A steel cross-beam runs over the front of a circuit breaker, and hot, conducting gas from the arc chutes can reach its underside. Design the insulating barrier that keeps the gas off it; 2000 are needed a year. Measured from the middle of the beam's front face, the flat underside runs from 4.6 to 48 mm back and 159 mm to each side. Holes for M4 lie at ±139 mm, 13 and 31 mm back. At ±104 mm, 16 mm back, two nut bodies of 7.9 mm diameter stand 2 mm below the steel, and their screws end 2.9 mm below it; these tips must not stand proud into the gas. At ±129.5 mm, two M5 screws through the beam's front wall end 7 mm back, and the tops of their threads lie 5.2 mm below the flat underside.

The barrier must insulate, resist arcing and stay flat, and it is a plain plate. Glass-polyester laminate GPO-3 does this. At 2000 a year it is routed from sheet, without a mould.

It measures 300 × 42 mm. The front edge starts 6 mm behind the beam's face, 1.4 mm clear of the inside bend, and the back edge ends flush with the beam. Corners have a 2 mm radius.

The thickness comes from the screws above. Their tips reach 2.9 mm below the steel, so a 5 mm plate leaves them 2.1 mm inside its lower face. The M5 screws reach 1 mm under its front edge and clear it by 0.2 mm, so sheet thicker than 5.2 mm won't fit. Two 9 mm holes clear the 7.9 mm nut bodies by 0.55 mm all round. Four 4.5 mm holes take the M4 fixings close to the ends. With plain holes a steel screw head or nut, joined to the beam, would stand at least 3 mm proud into the gas at each. So they are countersunk from below, 90° and 9.5 mm across, for flush M4 × 12 countersunk screws with their nuts on top of the beam. The countersinks are 2.5 mm deep, which leaves the other half of the plate's thickness above them.

The model, in CadQuery:

```python
"""Beam liner.

y runs back from a plane 80 mm in front of the beam's front face; z = 0 is the plate's lower face, and its top lies on the steel.
"""

import cadquery as cq

SIDES = (-1, 1)
BEAM_Y = 80
BEAM_BACK = 128
LINER_SCREWS = [(s * 139, y) for s in SIDES for y in (93, 111)]
BEAM_LINER = 5
HOOD_SCREWS = [(s * 104, 96) for s in SIDES]


result = (
    cq.Workplane("XY", origin=(0, BEAM_Y + 6, 0))
    .box(300, BEAM_BACK - (BEAM_Y + 6), BEAM_LINER, centered=(True, False, False))
    .edges("|Z")
    .fillet(2)
    .faces(">Z")
    .workplane(origin=(0, 0, BEAM_LINER))
    .pushPoints(HOOD_SCREWS)
    .hole(9)
    .faces("<Z")
    .workplane(origin=(0, 0, 0))
    .pushPoints([(x, -y) for x, y in LINER_SCREWS])  # seen from below, y runs the other way
    .cskHole(4.5, 9.5, 90)  # the screws' heads lie flush, not proud into the gas
)
```
